One finger presses this latch down to open the cover of a cabinet's filter fan, and it must catch by itself when the cover is pushed shut. Measured up from the fan's axis and out from the cabinet wall, it slides 2 mm on a face of the cover 8.9 mm out, in a recess 24 mm wide at that face, wider toward the front, that begins 31.4 mm up; two slots through the 1.6 mm wall there, 7.0 to 9.6 mm from the middle and 39 to 49 mm up, may guide and hold it, and a 6 mm spring, 12.6 mm out, pushes it up from 46.2 mm over a fitted length of 10.4 mm, with 5 N at rest and 10 N when pressed. It engages a fixed keeper 10.6 mm wide, 41.3 to 43.3 mm up, ending 14.6 mm out, whose eye is 4.8 mm wide and runs from 7.9 to 12.2 mm out; we need 100,000 a year, and any plastic must be V-0.

The latch is a shallow cap, 18.8 mm wide at its foot, injection moulded in PC-ABS V0 with 1.4 mm side walls. Two legs continue these walls through the slots. Their 0.8 mm barbs snap behind the cover as the walls give, so no screw is needed. Each leg is 8 mm long in a 10 mm slot, which leaves the 2 mm of travel.

A tongue inside carries a tooth 3.6 mm wide and 1.5 mm high. It stands 1.3 mm into the keeper's eye, and full travel takes it 0.7 mm clear. The tooth's back is a ramp, so the keeper pushes the latch down as the cover shuts and the spring returns it. Two cheeks keep the spring's upper end in place.

The barbs stand outside the walls, where the cavity reaches them. The underside is open, so a single slide from below can form the tooth's catching face through a window in the tongue.

The part in build123d (millimetres):

```python
"""Latch."""

from math import radians, tan
from build123d import *

DRAFT, RIB_DRAFT, PLAY, EDGE_R = 1, 0.5, 0.2, 0.3
SLOPE = tan(radians(DRAFT))
SIDES = (1, -1)
HALF, WALL = 116.5 / 2, 1.6
FRONT_Z = 17.7
NOSE_Z = FRONT_Z - 2
WINDOW_Y1 = 93 - HALF
SEAT_Z = 8.9
SEAT_W = 26
LATCH_W, LATCH_Y0, LATCH_Y1, LATCH_T, PLATE_T = 18.5, 92 - HALF, 58, 1.4, 0.8
LEG_Y0 = 41
LEG_Y1 = 49
BARB = 0.8
BARB_L = 1.6
KEEPER_W = 10.6
KEEPER_Y = 41.3
KEEPER_T = 2
TOOTH_W, TOOTH_H, TOOTH_Z = 3.6, 1.5, 12
SPRING_D = 6
SPRING_L = 10.4
LATCH_Z, TONGUE_Y = SEAT_Z + PLAY, KEEPER_Y - PLAY
LEG_X = LATCH_W / 2 + SLOPE * (FRONT_Z - LATCH_Z)
SPRING_Y = LATCH_Y1 - LATCH_T - SPRING_L
CHEEK_T, CHEEK_H = 1.2, 2.5  # beside the spring's upper end
CHEEK_X = (SPRING_D + CHEEK_T) / 2 + PLAY


def drafted(sketch, z0, z1, draft=DRAFT):
    """A sketch at z0, extruded up or down to z1 and narrowing on the way."""
    with BuildPart() as part:
        extrude(sketch, amount=abs(z1 - z0), taper=draft)
        if z1 < z0:
            mirror(about=Plane.XY, mode=Mode.REPLACE)
    return Pos(0, 0, z0) * part.part


def pad(width, y0, y1, z0, z1, x=0, draft=DRAFT, radius=0):
    """A drafted block or pocket."""
    with BuildSketch() as sketch:
        with Locations((x, (y0 + y1) / 2)):
            Rectangle(width, y1 - y0)
        if radius:
            fillet(sketch.vertices(), radius)
    return drafted(sketch.sketch, z0, z1, draft)


def outline(points):
    with BuildSketch() as sketch:
        Polygon(*points, align=None)
    return sketch.sketch


def across(points, x0, x1):
    """A section (y, z), extruded from x0 to x1."""
    with BuildPart() as part:
        extrude(Plane.YZ.offset(x0) * outline(points), amount=x1 - x0)
    return part.part


def upright(points, y0, y1):
    """A section (x, z), extruded from y0 up to y1."""
    with BuildPart() as part:
        extrude(Plane.XZ.offset(-y1) * outline(points), amount=y1 - y0)
    return part.part


inside_z, barb_z, grow = FRONT_Z - LATCH_T, SEAT_Z - WALL - PLAY, LEG_X - LATCH_W / 2
with BuildPart() as pocket:  # open to the back and below
    add(pad(2 * (LEG_X - LATCH_T), 0, LATCH_Y1 - LATCH_T + SLOPE * (inside_z - LATCH_Z), LATCH_Z, inside_z))
    fillet(pocket.edges().filter_by_position(Axis.Z, LATCH_Z + 1, FRONT_Z), LATCH_T / 2)
with BuildPart() as latch:
    add(pad(2 * LEG_X, LATCH_Y0 - grow, LATCH_Y1 + grow, LATCH_Z, FRONT_Z))
    add(pad(LATCH_W - 2 * PLAY, LATCH_Y0 + PLAY, LATCH_Y1 - PLAY, FRONT_Z, FRONT_Z + PLATE_T, radius=EDGE_R))
    add(pocket.part, mode=Mode.SUBTRACT)
    add(pad(SEAT_W, 0, WINDOW_Y1, LATCH_Z, NOSE_Z), mode=Mode.SUBTRACT)
    # Barbed legs: the side walls give as they go in.
    leg = [(LEG_X - LATCH_T, LATCH_Z), (LEG_X - LATCH_T + 0.1, barb_z - BARB_L), (LEG_X - PLAY, barb_z - BARB_L),
           (LEG_X + BARB, barb_z - 0.4), (LEG_X + BARB, barb_z), (LEG_X, barb_z), (LEG_X, LATCH_Z)]
    for side in SIDES:
        add(upright([(side * x, z) for x, z in leg], LEG_Y0, LEG_Y1))
    # Tongue with a ramped tooth, and a window before the tooth for the steel that forms it
    add(pad(KEEPER_W, TONGUE_Y - KEEPER_T, TONGUE_Y, inside_z, LATCH_Z, draft=RIB_DRAFT))
    add(across([(TONGUE_Y - 0.5, LATCH_Z), (TONGUE_Y, LATCH_Z), (TONGUE_Y + TOOTH_H, TOOTH_Z - 0.6),
                (TONGUE_Y + TOOTH_H, TOOTH_Z), (TONGUE_Y - 0.5, TOOTH_Z)], -TOOTH_W / 2, TOOTH_W / 2))
    add(pad(TOOTH_W, WINDOW_Y1, KEEPER_Y, TOOTH_Z, inside_z, draft=0), mode=Mode.SUBTRACT)
    for side in SIDES:  # the spring's upper seat
        add(pad(CHEEK_T, SPRING_Y + SPRING_L - CHEEK_H, LATCH_Y1 - 0.5, inside_z, LATCH_Z, x=side * CHEEK_X, draft=RIB_DRAFT))

result = latch.part
```
